- Body of a sealed bayonet plug; heights from the nose end, main key at 0°.
- Receptacle: nose 36.4 mm across at its end, bore at least 32.6 mm; keys to 19.4 mm radius, 4 mm wide at 0°, 2.5 mm at 110° and 250°.
- Insulator block, 13 to 29 mm: 34.2 mm across at its front, widening 1° per side; keyway at 0°, 8.2 mm wide, 16.4 mm inner radius, 8.5 mm long. A flat opposite, 16.6 mm from the axis, must not pass as the keyway. Split ring behind: 36.6 mm outside, 0.8 mm thick.
- Rubber beads, 37.8 mm free, at 31 and 33.2 mm; need 2 mm squeeze.
- Snap ring: 36.7 mm barb, top at 36.8 mm; body 35.9 mm.
- Wave spring, 39 × 41.6 mm, seats at 16.9 mm, up to 200 N.
- Turning ring: 39 mm bore, 20.3 to 22.5 mm; retained behind by a 1 mm split ring, 37.7 mm bore.
- Outdoors, -55 to 125 °C; 50,000 a year.

Keys, nose and flange in one piece at this volume point to die casting, in A380 aluminium. The die parts at the flange, and nose and keys have 1° of draft. The barrel, rear bores and grooves are turned, because rings and rubber work on them.

The barrel is 38.7 mm, 0.15 mm per side inside the turning ring. The 35.7 mm sealing bore squeezes the beads by 2.1 mm and is held to H9 and Ra 0.8. That leaves a 1.5 mm wall, and 0.9 mm at the 36.9 mm groove for the snap ring. The rim above that groove is 36.1 mm, so the barb catches 0.3 mm per side.

The insulator sits on a shoulder at 13 mm. Its key is 8 mm wide with a curved inner face at 16.5 mm radius. Measured square to the flat, the key's corners come in to 16.0 mm from the axis, so the insulator's flat can't slide past them.

The part in OpenSCAD (millimetres):

```openscad
// Shell.

$fn = 96;
FINE = 192; // facets round the large radii
eps = 0.01;

DRAFT = 1;
CAST_R = 0.5;
BREAK = 0.3;
SLOPE = tan(DRAFT);
COLLAR_H = 1.5;
BARREL_D = 38.7;
SHELL_H = 38;
RIM_R = 1.2;
RIM_BORE = 36.1;
RIM_BREAK = 0.1;
NOSE_D = 36.4; // the nose enters the size 24 receptacle
NOSE_H = 11.5;
NECK_D = 39;
KEYS = [[0, 4], [110, 2.5], [250, 2.5]]; // angle and width of each key
KEY_R = 19.4;
KEY_Z = 1;
KEY_T = 2;
FLANGE_D = 41.7;
FLANGE_Z = 15;
FLANGE_TOP = 16.9;
NOSE_BORE = 32.6; // takes a socket insulator with 1 mm of wall round its size 8 sockets
INSERT_BORE = 34.5;
INSERT_Z = 13;
// the key that sets the insulator, curved and too wide to pass its gate flat
GUIDE_R = 16.5;
GUIDE_W = 8;
GUIDE_H = 8;
GROMMET_BORE = 35.7;
LEAD_IN = 0.5;
// the groove under the rim that the snap ring's barb catches in
CATCH_D = 36.9;
CATCH_Z = 35;
CATCH_TOP = 36.8;
RECESS_Z = 21.5;
RING_Z = 1; // the nose leads the ring, so that the keys meet first
RETAINING_BORE = 37.7;
RETAINING_T = 1;
RETAINER_D = 36.6;
RETAINER_T = 0.8;
GROOVE_PLAY = 0.1;
INSERT_PLAY = 0.3;
RETAINING_Z = RING_Z + RECESS_Z;
STOP_T = 2;
PLATE_T = 3.1;
CONE_L = 9;
END_PLAY = 0.4;
WELD_H = 0.15;
INSULATOR_H = STOP_T + COLLAR_H + END_PLAY + CONE_L - WELD_H;
PLATE_Z = INSERT_Z + INSULATOR_H + WELD_H;
GROMMET_Z = PLATE_Z + PLATE_T;

// Arc of radius r that rounds the corner b between a and c.
function fillet(a, b, c, r, steps = 12) =
    let (
        u = (a - b) / norm(a - b),
        v = (c - b) / norm(c - b),
        half = acos(u * v) / 2,
        centre = b + (u + v) / norm(u + v) * r / sin(half),
        first = b + u * r / tan(half) - centre,
        start = atan2(first[1], first[0]),
        sweep = -sign(cross(u, v)) * (180 - 2 * half)
    )
    [for (i = [0:steps])
        centre + r * [cos(start + sweep * i / steps), sin(start + sweep * i / steps)]];

// The as-cast stretch of the shell's half section: seat, nose and neck.
function shell_front() =
    let (
        nose = [NOSE_D / 2, BREAK],
        nose_corner = [NOSE_D / 2 + NOSE_H * SLOPE, NOSE_H],
        neck = [NECK_D / 2, NOSE_H],
        flange_corner = [NECK_D / 2 + 0.1, FLANGE_Z],
        flange = [FLANGE_D / 2, FLANGE_Z]
    )
    concat(
        [
            [INSERT_BORE / 2, INSERT_Z],
            [NOSE_BORE / 2, INSERT_Z],
            [NOSE_BORE / 2 + 2 * INSERT_Z * SLOPE, 0],
            [NOSE_D / 2 - BREAK, 0],
            nose
        ],
        // the inside corners at the nose and under the flange
        fillet(nose, nose_corner, neck, CAST_R),
        [neck],
        fillet(neck, flange_corner, flange, CAST_R)
    );

// The finished shell's half section.
module shell_section() {
    barrel = BARREL_D / 2;
    rim = RIM_BORE / 2;
    bore = GROMMET_BORE / 2;
    inner_low = GROMMET_Z - GROOVE_PLAY;
    inner_high = GROMMET_Z + RETAINER_T + INSERT_PLAY;
    outer_high = RETAINING_Z + RETAINING_T + GROOVE_PLAY;
    crown_x = barrel - RIM_R;
    crown_z = SHELL_H - RIM_R;
    polygon(concat(
        [for (a = [0:5:90]) [crown_x + RIM_R * cos(a), crown_z + RIM_R * sin(a)]],
        [
            [rim, SHELL_H - RIM_BREAK],
            [rim, CATCH_TOP],
            [CATCH_D / 2, CATCH_TOP],
            [CATCH_D / 2, CATCH_Z],
            [rim, CATCH_Z],
            [bore, CATCH_Z - LEAD_IN],
            [bore, inner_high],
            [RETAINER_D / 2, inner_high],
            [RETAINER_D / 2, inner_low],
            [INSERT_BORE / 2 + (inner_low - INSERT_Z) * SLOPE, inner_low]
        ],
        shell_front(),
        [
            [FLANGE_D / 2, FLANGE_Z],
            [FLANGE_D / 2, FLANGE_TOP],
            [barrel, FLANGE_TOP],
            [barrel, RETAINING_Z],
            [RETAINING_BORE / 2, RETAINING_Z],
            [RETAINING_BORE / 2, outer_high],
            [barrel, outer_high]
        ]
    ));
}

// the keys narrow towards the front of the nose
module key(width) {
    height = NOSE_H - KEY_Z;
    translate([KEY_R - KEY_T / 2, 0, KEY_Z])
        hull()
            for (x = [-1, 1], y = [-1, 1])
                translate([x * (KEY_T / 2 - BREAK), y * (width / 2 - BREAK), 0])
                    cylinder(h = height + eps, r1 = BREAK - height * SLOPE, r2 = BREAK);
}

module guide() {
    inset = GUIDE_H * SLOPE;
    back = GUIDE_R + 1.6;
    translate([0, 0, INSERT_Z - eps])
        difference() {
            linear_extrude(height = GUIDE_H + eps, scale = [1 - inset / back, 1 - 2 * inset / GUIDE_W])
                translate([0, -GUIDE_W / 2])
                    square([back, GUIDE_W]);
            translate([0, 0, -eps])
                cylinder(h = GUIDE_H + 3 * eps, r1 = GUIDE_R, r2 = GUIDE_R + inset, $fn = FINE);
        }
}

union() {
    rotate_extrude($fn = FINE)
        shell_section();
    for (k = KEYS)
        rotate([0, 0, k[0]])
            key(k[1]);
    guide();
}
```
